Eight push keys on a toy remote trim the craft's drift. Each must show by its form which way it trims. One design serves all eight places, so the year's need is 400,000.

Datum: the inner face of the case's front wall, which is 2 mm thick. The hole is five-sided, 6.6 mm wide and 9.5 mm long, with one end running to a point. Below it stands a tactile switch; its round plunger is 3.5 mm across, its tip 5 mm under the datum. It needs 1.6 N and moves 0.25 mm. The nearest key centre is 13.6 mm away.

The key is dropped in from behind before the circuit board is fitted. It must not fall out through the hole, and tolerances must never leave the switch held down. A fingertip should find it without looking.

Tolerance matters most here, since the switch moves only 0.25 mm. With its foot resting on the plunger, the key's flange sits 0.35 mm below the case wall. Small errors in height then use up this float before they press the switch.

The flange is 1 mm thick and stands 0.75 mm out from the key all round, more than the hole's 0.2 mm play, so the key can't come out. The pentagon points the way it trims, and an arrow sunk 0.2 mm repeats it. The top stands 1.6 mm proud, chamfered for the finger.

At 400,000 a year it is moulded, in ABS. I core it from below to walls of about 1.2 mm. A central blade, 1.4 x 4.4 mm at its root, reaches down to the plunger. The mould parts under the flange, where line and gate are hidden.

CAD program (build123d, mm):

```python
"""Trim key. The origin is on the ceiling of the front shell."""

from build123d import *

DRAFT = 1
SEAM = 15
FACE = 31
WALL = 2
KEY_L = 9.2
KEY_W = 6.2
KEY_POINT = 2.8
KEY_PROUD = 1.6
KEY_FLANGE = 1
KEY_FLOAT = 0.35
TX_TOP = SEAM - 4
TACT_H = 13


def key_outline(grow=0):
    with BuildSketch() as outline:
        back, shoulder, side = -KEY_L / 2, KEY_L / 2 - KEY_POINT, KEY_W / 2
        Polygon((back, -side), (shoulder, -side), (KEY_L / 2 + 0.3, 0), (shoulder, side), (back, side), align=None)
        offset(amount=grow, kind=Kind.INTERSECTION)
        fillet(outline.vertices(), max(0.9 + grow, 0.3))
    return outline.sketch


top, foot = WALL + KEY_PROUD, TX_TOP + TACT_H - FACE + WALL
with BuildPart() as key:
    with BuildSketch(Plane.XY.offset(top)):
        add(key_outline(-0.06))
    extrude(amount=-top - KEY_FLOAT, taper=-DRAFT)
    chamfer(key.faces().sort_by(Axis.Z)[-1].edges(), 0.4)
    with BuildSketch(Plane.XY.offset(-KEY_FLOAT)):  # flange
        add(key_outline(0.75))
    extrude(amount=-KEY_FLANGE)
    with BuildSketch(Plane.XY.offset(top - 1.3)):
        add(key_outline(-1.25))
    extrude(amount=-top - KEY_FLOAT, taper=-DRAFT, mode=Mode.SUBTRACT)
    with BuildSketch(Plane.XY.offset(top - 1)):  # a blade reaches down to the switch
        Rectangle(1.4, KEY_W - 1.8)
    extrude(amount=foot + 1 - top, taper=DRAFT)
    with BuildSketch(Plane.XY.offset(top)):  # arrow
        with Locations((1.7, 0)):
            RegularPolygon(1.4, 3)
    extrude(amount=-0.2, mode=Mode.SUBTRACT)

result = key.part
```
